- Outer cover and clamp for a nylon servo horn on the side of a robot's neck, in full view.
- From the tilt axis: the horn's hub is 6.9 mm across, and its arm points straight down, 4 mm wide at the tip and ending 16.5 mm below.
- A 1.8 mm plastic packing lies between horn and plate.
- An M2.5 screw on the axis and an M2 screw 7 mm below it pass through everything. Both heads are 5 mm across.
- The servo's peak of 0.19 N m puts 27 N sideways on the lower screw.
- Make 1,500 a year.

Two small screw heads would press into plastic, so a stiff metal plate spreads their clamp. I cut it from 2 mm aluminium by laser; it is flat, and needs no further forming.

Its outline follows the horn so that the nylon is hidden. It rises 3.5 mm above the axis, just over the hub's 3.45 mm radius, and ends 18 mm below, 1.5 mm past the horn's tip. The top is 10 mm wide, which leaves 2.5 mm beside each edge of the centre screw's head, and the sides taper towards a rounded 6 mm end. The upper corners are chamfered 2 mm.

The holes are 2.7 and 2.2 mm, clear of the threads, so that both screws pull the stack together.

The part in CadQuery (millimetres):

```python
"""Horn plate."""

import cadquery as cq

M2_CLEAR, M25_CLEAR = 2.2, 2.7
HORN_SCREW = 7
SHEET = 2
PLATE_W, PLATE_OVER, PLATE_CHAMFER, PLATE_SHOULDER, PLATE_DROP, PLATE_TIP = 10, 3.5, 2, 3, 18, 6

side = [
    (PLATE_W / 2 - PLATE_CHAMFER, PLATE_OVER),
    (PLATE_W / 2, PLATE_OVER - PLATE_CHAMFER),
    (PLATE_W / 2, -PLATE_SHOULDER),
    (PLATE_TIP / 2, -PLATE_DROP),
]

plate = (
    cq.Workplane("XY")
    .polyline([(-x, y) for x, y in side] + side[::-1])
    .close()
    .extrude(SHEET)
    .edges("|Z")
    .edges("<Y")
    .fillet(PLATE_TIP / 3)
    .faces(">Z")
    .workplane(origin=(0, 0, 0))
    .hole(M25_CLEAR)
    .faces(">Z")
    .workplane(origin=(0, 0, 0))
    .pushPoints([(0, -HORN_SCREW)])
    .hole(M2_CLEAR)
)

result = plate
```
